- One of two side plates that join a rolling mast's drive to the arm that carries it.
- Datum: y rearward from the mast's front face, z up from the roll axis.
- In front: a 200 mm high plate whose rear face lies at y 172. Its M6 screws enter at z 0, ±50 and ±84 and reach 13 mm in.
- Lower pivot at (314.8, −216.7): the cheek turns on a 25 mm pin, through a flanged plain bush 28 mm outside and 11.5 mm long. Its flange, 35 mm across and 1.5 mm of that length, lies on the cheek's outer face.
- Upper pin at (326.6, 114.4): its 20 mm end is clamped in the cheek.
- Behind: a link of the arm turns in the cheek's own plane. With the mast right back, its round end, 36 mm in radius, comes forward to about y 339 at z −15.
- A motor cable crosses at (232, 0) and needs a 50 mm opening; a cable clip, M5, sits at (250, −110).
- Loads on one cheek: 6 kN at the pivot, 3 kN at the upper pin, 0.7 kN m at the front plate.
- Outdoors. 60 a year.

Everything here hangs far out on the arm, so weight counts, and the stresses allow aluminium. The plate is deep where it bends. The thickness follows from the edge: an M6 thread in 12 mm leaves 3 mm on each side, and 12 mm also takes the 10 mm of bush behind its flange. At 6 kN the bush sees 6,000 / (25 × 10) = 24 MPa.

Five screws share the 0.7 kN m. The topmost pulls with about 1.9 kN if the cheek pivots on its lower corner, which is light for 13 mm of thread. The threads are 18 mm deep.

The outline runs from a straight 200 mm front edge to a 35 mm radius round the pivot and a 30 mm radius round the upper pin. The rear edge between them is hollowed to save weight and to clear the arm's link, which a straight edge would foul by about 15 mm, with 28 mm of metal left behind the 56 mm cable window. The profile is laser cut; the two pin seats are bored on the mill, because their distance sets the mast's angle.

The model, in build123d:

```python
"""Head cheek, drawn flat: x runs rearward from the mast's front face, y up from the roll axis, z through the thickness.
TILT_PIVOT, HEAD_PIN and MAST_AT are measured on the whole machine, rearward from its front axle and up from the floor; in_mast converts them."""

import math
from build123d import *

PITCH = {3: 0.5, 4: 0.7, 5: 0.8, 6: 1, 8: 1.25, 10: 1.5, 12: 1.75, 16: 2}
LEAD_IN = 0.5
TILT_PIVOT = (291, 908)
HEAD_PIN = (377, 1228)
LINK_T = 12
PIN_END_D = 20
BUSH_D = 28
HEAD_CLIP = (250, -110)
MAST_AT, MAST_LEAN = (33, 1190), 13
MAST = Pos(0, *MAST_AT) * Rot(-MAST_LEAN, 0, 0)
BOX_DEPTH = 48
ROLL_HUB_L = 48
SLEW_RING_T = 12
SLEW_T = 52
HEAD_Y = BOX_DEPTH + ROLL_HUB_L + SLEW_RING_T + SLEW_T
HEAD_H = 200
HEAD_SCREW_Z = (-84, -50, 0, 50, 84)
HEAD_WINDOW_AT, HEAD_WINDOW_D = (232, 0), 56  # in the cheeks, for the roll motor's cable
X = Vector(1, 0, 0)
BELOW = (Align.CENTER, Align.CENTER, Align.MAX)


def aim(point, way, x_dir=None):
    """A place at point whose z axis points along way."""
    return Location(Plane(point, x_dir=x_dir, z_dir=way))


def heading(a, b):
    return math.degrees(math.atan2(b[1] - a[1], b[0] - a[0]))


def in_mast(point):
    return tuple((MAST.inverse() * Pos(0, *point)).position)[1:]


def closed(turns):
    """A face from (start, middle, end) of each arc, joined by straight lines."""
    edges = []
    for (a, m, b), (following, _, _) in zip(turns, turns[1:] + turns[:1]):
        if (b - a).length > 1e-6:
            edges.append(Edge.make_three_point_arc(a, m, b))
        if (following - b).length > 1e-6:
            edges.append(Edge.make_line(b, following))
    return Face(Wire(edges))


def belt(circles):
    """The outline that runs anticlockwise round circles (x, y, radius); a negative radius is hollow."""
    normals = [math.radians(heading(a, b)) - math.acos((a[2] - b[2]) / math.dist(a[:2], b[:2])) for a, b in zip(circles, circles[1:] + circles[:1])]
    turns = []
    for k, (x, y, r) in enumerate(circles):
        sweep = (normals[k] - normals[k - 1]) % math.tau - (math.tau if r < 0 else 0)
        turns.append(tuple(Vector(x + r * math.cos(a := normals[k - 1] + sweep * f), y + r * math.sin(a)) for f in (0, 0.5, 1)))
    return closed(turns)


def turned(*profile):
    """The half section (radius, z, chamfer) of a turned piece, ready to revolve."""
    spots, points = [Vector(*p[:2]) for p in profile], []
    for k, p in enumerate(spots):
        c = profile[k][2] if len(profile[k]) > 2 else 0
        points += [p + (spots[k - 1] - p).normalized() * c, p + (spots[(k + 1) % len(spots)] - p).normalized() * c] if c else [p]
    return Plane.XZ * Face(Wire.make_polygon(points))


def holes(points, d):
    """Round holes in the open sketch."""
    with Locations(*points):
        Circle(d / 2, mode=Mode.SUBTRACT)


def drill(places, d, depth):
    """Holes that go down from each place."""
    with Locations(*places):
        Cylinder(d / 2, depth, align=BELOW, mode=Mode.SUBTRACT)


def blind(places, d, depth):
    """Drilled holes that end in the drill's point."""
    with Locations(*places):
        add(Solid.revolve(turned((0, 0), (d / 2, 0), (d / 2, -depth), (0, -depth - 0.3 * d)), 360, Axis.Z), mode=Mode.SUBTRACT)


def tap(places, d, depth):
    """Blind threads, their core drilled three pitches deeper."""
    blind(places, round(d - PITCH[d] + 0.01, 1), depth + 3 * PITCH[d])
    drill(places, d, depth)


def bore(points, d, t):
    """Bored seats through a plate, with a lead-in on both faces."""
    with Locations(*points):
        add(Solid.revolve(turned((0, 0), (d / 2 + LEAD_IN, 0), (d / 2, LEAD_IN), (d / 2, t - LEAD_IN), (d / 2 + LEAD_IN, t), (0, t)), 360, Axis.Z), mode=Mode.SUBTRACT)


front, low, top = HEAD_Y + LINK_T, in_mast(TILT_PIVOT), in_mast(HEAD_PIN)
with BuildPart() as cheek:
    with BuildSketch():
        add(belt([(front, -HEAD_H / 2, 0), (*low, 35), (360, -30, -75), (*top, 30), (front, HEAD_H / 2, 0)]))
        holes([HEAD_WINDOW_AT], HEAD_WINDOW_D)
        holes([HEAD_CLIP], 5)
    extrude(amount=LINK_T)
    bore([low], BUSH_D, LINK_T)
    bore([top], PIN_END_D, LINK_T)
    tap([aim((front, z, LINK_T / 2), -X) for z in HEAD_SCREW_Z], 6, 18)

result = cheek.part
```
